The cap covers live connections on the end of a mains solenoid. Heights in mm are from the housing's end face; the other sizes are from its axis.

- The housing is 35.5 across below the face. A label ends at -4.
- On the face stands a terminal base, 7 high, which should centre the cap. It is round, 38.3 across, with flanks leaning in at 8° to a flat back 22.1 from the axis. It narrows upward by 2° per side. From its back a tongue 12.5 wide and 3 high reaches out to 23.75 from the axis, to shut the foot of the cap's opening for the leads.
- Wires and components reach up to 17.
- A driver box lies behind. Its flat wall is 24 from the axis and reaches up to 27.5. Leads come through it between 6 and 16, in an opening 13 wide.
- Two 2.9 tapping screws come from inside the box at 20.5, 6.5 to each side, and reach 7.5 past the wall's face.
- The cap goes on along the axis, over the connected leads.
- Flame-retardant, indoors; 2,000 a year.

Live parts need a closed, insulating shell, so it is moulded in PC-ABS V0 with walls 2 thick. Only the back differs: square outside and drafted inside, it grows from 1.5 at the rim to 2.5 at the roof. The outline follows the terminal base with 0.25 of play: 43 across at the rim, flanks at 8° and a flat back at 24, which lies against the box. Its 2° draft matches the base, so the fit is even over the base's height.

The rim is at -3.5. It laps over the housing's end and stops 0.5 short of the label. The side wall ends at 28, and a dome adds 2.

The leads are already connected when the cap goes on, so the slot in its back, 13 wide, is open at the rim and runs up to 16. The base's tongue shuts its foot, with 0.25 of play at each side. Above it, two bosses 6 wide take the screws in 2.4 holes. The holes run right through, so a screw cannot bottom. Small cores above the holes thin the bosses. A slide forms the flat back with its slot and holes.

The model, in OpenSCAD:

```openscad
// Cap. It slides over the terminal base and is screwed to the box from inside; the leads pass the slot in its back.
// The housing's end face is at z = 93 here, so each z is 93 more than the height in the brief.

$fn = 96;
eps = 0.01;

CAP_Z = 89.5;
CAP_D = 43;
CAP_L = 31.5;
DOME_H = 2;
CAP_DRAFT = 2;
CAP_EDGE_R = 0.8;
CAP_BACK_Y = 24;
CAP_FLANK = 8;  // two flat flanks run back from the round to the box
CAP_BOSS_L = 7.5;
WIRE_WAY_W = 13;
WIRE_WAY_Z = [99, 109];
CAP_SCREWS = [[113.5, -6.5], [113.5, 6.5]];  // z, x
TAPPING_HOLE = 2.4;
BOSS_D = 6;
WALL = 2;
INNER_R = 1;
DRAFT = 1;
ROOT_R = 0.5;

function lean(length, angle) = length * tan(angle);

// A drafted round post with a rounded top edge; its radius r is at z = 0, and it reaches down by below.
module post(r, h, below) {
    edge_x = r - lean(h - CAP_EDGE_R, CAP_DRAFT) - CAP_EDGE_R / cos(CAP_DRAFT);
    steps = 8;
    rotate_extrude()
        polygon(concat(
            [[0, -below], [r + lean(below, CAP_DRAFT), -below]],
            [for (i = [0:steps])
                let (a = CAP_DRAFT + (90 - CAP_DRAFT) * i / steps)
                [edge_x + CAP_EDGE_R * cos(a), h - CAP_EDGE_R + CAP_EDGE_R * sin(a)]],
            [[0, h]]
        ));
}

// A shallow ball segment of radius r at z = 0.
module dome(r) {
    ball = (r * r + DOME_H * DOME_H) / (2 * DOME_H);
    steps = 12;
    rotate_extrude()
        polygon(concat(
            [[0, -eps], [r, -eps]],
            [for (i = [steps:-1:0])
                let (a = asin(r / ball) * i / steps)
                [ball * sin(a), DOME_H - ball + ball * cos(a)]]
        ));
}

// The cap's outside, or with a wall's inset its hollow: a round, two flanks and a back.
module cap_form(inset, below = 0) {
    h = CAP_L - inset;
    r = CAP_D / 2 - inset;
    back = CAP_BACK_Y + (inset > 0 ? ROOT_R - inset : WALL + INNER_R);
    corner_r = WALL + ROOT_R;
    corner_y = back - corner_r;
    corner_x = (r - corner_r - corner_y * sin(CAP_FLANK)) / cos(CAP_FLANK);
    translate([0, 0, CAP_Z]) {
        hull() {
            post(r, h, below);
            for (x = [-corner_x, corner_x])
                translate([x, corner_y, 0])
                    post(corner_r, h, below);
        }
        translate([0, 0, h])
            dome(r - lean(CAP_L, CAP_DRAFT) - CAP_EDGE_R);
    }
}

// A block with rounded corners, w by l at z = 0, that narrows upwards by its draft.
module drafted_block(w, l, h, draft) {
    hull()
        for (x = [-1, 1], y = [-1, 1])
            translate([x * (w / 2 - INNER_R), y * (l / 2 - INNER_R), 0])
                cylinder(h = h, r1 = INNER_R, r2 = INNER_R - lean(h, draft));
}

module cap_hollow() {
    difference() {
        cap_form(WALL, eps);
        for (s = CAP_SCREWS)  // screw bosses
            translate([s[1], CAP_BACK_Y, s[0] - BOSS_D / 2])
                drafted_block(BOSS_D, 2 * CAP_BOSS_L, CAP_L, -DRAFT);
    }
}

// Places a cutter at x and z on the back, pointing into the cap.
module from_back(x, z) {
    translate([x, CAP_BACK_Y + eps, z])
        rotate([90, 0, 0])
            children();
}

difference() {
    cap_form(0);
    cap_hollow();

    // the back is trimmed square
    translate([-CAP_D / 2, CAP_BACK_Y, CAP_Z - 1])
        cube([CAP_D, CAP_D / 2, CAP_L + DOME_H + 2]);

    core_l = CAP_BOSS_L - WALL + eps;
    for (s = CAP_SCREWS) {
        from_back(s[1], s[0])
            cylinder(h = CAP_BOSS_L + INNER_R + eps, d = TAPPING_HOLE);
        from_back(s[1], s[0] + TAPPING_HOLE + WALL)  // these core the bosses out
            cylinder(h = core_l, r1 = BOSS_D / 4, r2 = BOSS_D / 4 - lean(core_l, DRAFT));
    }
    from_back(0, CAP_Z)
        drafted_block(WIRE_WAY_W, 2 * (WIRE_WAY_Z[1] - CAP_Z), core_l, DRAFT);
}
```
